- Large pulley of a toy car's belt drive. Distances run outwards from the axle collar it seats on.
- Axle: 2.5 mm steel, knurled, its middle 30 mm above the floor. Collar 4.5 mm across.
- Belt: round silicone cord, 1 mm, centred at 2.0 mm. The motor's pulley has a 5.6 mm pitch diameter, and the axle must turn 7.5 times slower.
- The wheel's hub begins at 4.8 mm and must reach its own stop without touching the pulley.
- The body's wall is 1.2 mm behind the collar's face.
- Stalled motor: 0.0115 N·m at the axle.
- 20,000 a year; dust and sun.

The ratio fixes the pitch diameter: 7.5 × 5.6 = 42 mm. A 44 mm rim stands above the cord and still clears the floor by 8 mm.

The groove is a 50° vee in which the cord wedges on both flanks, for more grip than a round groove gives at low tension. Its floor is 0.4 mm wide, and about 1 mm of plastic remains below it.

Acetal is moulded with two slides for the groove. A 1.2 mm web joins the 4 mm wide rim to a 6.5 mm hub. The hub is 4.7 mm long: it seats on the collar, which puts the groove at 2.0 mm, and stops 0.1 mm short of the wheel. The rim's inner face is level with the collar's face, so it keeps the 1.2 mm to the body. A 2.42 mm bore presses on the knurl, with a 0.3 mm lead-in.

CAD program (build123d, mm):

```python
"""Axle pulley. About z, with the groove at z = 0; +z is outboard. Its hub seats on the drive axle's collar."""

import math
from build123d import *

DRAFT = 1
HUB_D = 6.5
HUB_Y = 28
AXLE_D = 2.5
COLLAR_T = 1
LARGE_BORE = AXLE_D - 0.08
SPACER_L = 2.9
LEAD_IN = 0.3
RATIO = 7.5
BELT_D, BELT_Y = 1, -25.2
SMALL_PITCH_D = 5.6
LARGE_PITCH_D, LARGE_D = RATIO * SMALL_PITCH_D, 44
PULLEY_W, PULLEY_RIM, PULLEY_WEB = 4, 2.8, 1.2
GROOVE_ANGLE, GROOVE_FLOOR = 25, 0.4  # half angle, width at the root
HUB_GAP = 0.1  # between the axle pulley and the wheel, so that each reaches its own stop


def lean(height, angle=DRAFT):
    """How far a drafted wall moves over a height."""
    return height * math.tan(math.radians(angle))


COLLAR_Y = HUB_Y - 2 * SPACER_L  # its face toward the body


def groove(pitch_d, outside_d):
    """The outline of a vee in which the belt's cord lies on both flanks, from the rim at -z to the rim at +z."""
    apex = pitch_d / 2 - BELT_D / 2 / math.sin(math.radians(GROOVE_ANGLE))
    root = apex + GROOVE_FLOOR / 2 / math.tan(math.radians(GROOVE_ANGLE))
    mouth = lean(outside_d / 2 - apex, GROOVE_ANGLE)
    return [(outside_d / 2, -mouth), (root, -GROOVE_FLOOR / 2), (root, GROOVE_FLOOR / 2), (outside_d / 2, mouth)]


rim, half, web = LARGE_D / 2 - PULLEY_RIM, PULLEY_W / 2, PULLEY_WEB / 2
outboard, inboard, bore = HUB_Y - HUB_GAP + BELT_Y, COLLAR_Y + COLLAR_T + BELT_Y, LARGE_BORE / 2
with BuildPart() as pulley:
    with BuildSketch(Plane.XZ) as section:
        Polygon((bore + LEAD_IN, inboard), (HUB_D / 2, inboard), (HUB_D / 2 + 0.2, -web), (rim - 0.4, -web), (rim, -half), (LARGE_D / 2, -half),
                *groove(LARGE_PITCH_D, LARGE_D), (LARGE_D / 2, half), (rim, half), (rim - 0.4, web), (HUB_D / 2 + 0.2, web), (HUB_D / 2, outboard),
                (bore, outboard), (bore, inboard + LEAD_IN), align=None)
        fillet([v for v in section.vertices() if abs(abs(v.Y) - web) < 0.01 and v.X < rim], 0.6)
    revolve(axis=Axis.Z)

result = pulley.part
```
